A touch monitor on a robot's deck stands on a short 30 x 12 mm upright, and this part joins that upright to the deck. From the part's centre, with y pointing to the user's side, the deck has 4.5 mm holes at (0, −18) and (0, 5); the upright is centred at (0, 20) and has two M4 threads in its foot, 8 mm either side of the centre. The part must lie flat on the deck. A finger pushes the screen away from the user with up to 20 N, 185 mm above the deck. Quantity: 200 a year, indoors.

The push gives 20 x 0.185 = 3.7 N m at the deck and tips the stand away from the user. I put most of the foot on that side: a plate 30 x 56 mm that reaches 48 mm beyond the upright's centre line on the side it is pushed towards.

Tipping about that far edge, the two deck screws have levers of 10 and 33 mm, and the more loaded one pulls only about 100 N.

The plate is laser-cut from 4.76 mm 6061. Its weakest section is through the deck hole nearest the upright, where 25.5 mm of width is left. There the stress is 3,700 / (25.5 x 4.76² / 6) = 38 MPa.

The upright's two M4 screws come from below, so their holes are countersunk on the underside and the plate still lies flat. The upright must therefore be fitted before the base goes on the deck. The corners have a 2 mm radius, and the plate is tumbled and anodised.

The model, in OpenSCAD:

```openscad
// Stand base.

$fn = 96;

CLEAR = 4.5;  // M4 clearance hole
SINK = 9;  // ISO 10642 countersink, M4

THICK = 4.76;
STAND_BASE = [30, 56];
STAND_BASE_Y = 498;
CORNER = 2;
STAND_SCREWS = [[0, -18], [0, 5]];
UPRIGHT_Y = 518;
UPRIGHT_SCREWS_X = 8;
STAND_SINKS = [for (side = [1, -1]) [side * UPRIGHT_SCREWS_X, UPRIGHT_Y - STAND_BASE_Y]];

eps = 0.01;

module rounded_rectangle(size, r) {
    offset(r = r)
        square([size.x - 2 * r, size.y - 2 * r], center = true);
}

module pierce(points, d) {
    for (p = points)
        translate(p)
            circle(d = d);
}

// 90 degree countersinks, open at the underside
module sink(points, d) {
    for (p = points)
        translate([p.x, p.y, -eps])
            cylinder(h = d / 2 + eps, r1 = d / 2 + eps, r2 = 0);
}

module base() {
    difference() {
        linear_extrude(THICK)
            difference() {
                rounded_rectangle(STAND_BASE, CORNER);
                pierce(concat(STAND_SCREWS, STAND_SINKS), CLEAR);
            }
        sink(STAND_SINKS, SINK);
    }
}

base();
```
